A toothed belt leaves a wide pulley and has to enter a narrow tube on its way to a model helicopter's tail. Two rollers press its runs together.

What the roller must suit:
- The belt is 6 mm wide and 1.3 mm thick over its back; its smooth back touches the roller.
- The axes stand 12.5 mm to each side of the belt's centre plane, and 12.5 mm from the frame's plates.
- It turns on two flanged ball bearings, 3 × 6 × 2.5 mm with 7.2 × 0.6 mm flanges. Their inner rings are held 5 mm apart.
- The belt presses with about 30 N, at about 8,000 rpm.
- The belt must not wander off.
- 2,000 a year, light and quiet.

At 30 N the load is small and the speed high, so I turn the roller from acetal rod: light, smooth against the belt and easy on a lathe. At this number a mould would save little, and turning lets both bearing seats be reamed in one pass, so they line up.

The barrel is 10 mm across, which leaves 2 mm of wall over the bearings. Rims 13 mm across stand 1.5 mm above it, just more than the belt's thickness, and are 6.8 mm apart, so a 6 mm belt is guided without being pinched. They clear the plates by 6 mm.

The length is 8.8 mm. With the inner rings 5 mm apart, that is the distance between the two bearing flanges, so each flange rests on an end face. The bore is 5.96 mm, a light press on the 6 mm rings.

The part in CadQuery (millimetres):

```python
"""Idler."""

import cadquery as cq

PRESS = 0.04  # what a bearing's seat in plastic is under its ring's size
SMALL_BEARING = (3, 6, 2.5, 7.2, 0.6)  # MF63
IDLER_R = 5
IDLER_L = 8.8

bore_r = (SMALL_BEARING[1] - PRESS) / 2
flange_r = 13 / 2

section = [
    (flange_r, -IDLER_L / 2),
    (flange_r, -3.4),
    (IDLER_R, -3.4),
    (IDLER_R, 3.4),
    (flange_r, 3.4),
    (flange_r, IDLER_L / 2),
    (bore_r, IDLER_L / 2),
    (bore_r, -IDLER_L / 2),
]

# the rims of the flanges and of the bore are chamfered, the hub's corners stay sharp
result = (
    cq.Workplane("XZ")
    .polyline(section)
    .close()
    .revolve(360, (0, 0), (0, 1))
    .edges("%CIRCLE")
    .filter(lambda e: abs(e.radius() - IDLER_R) > 0.01)
    .chamfer(0.2)
)
```
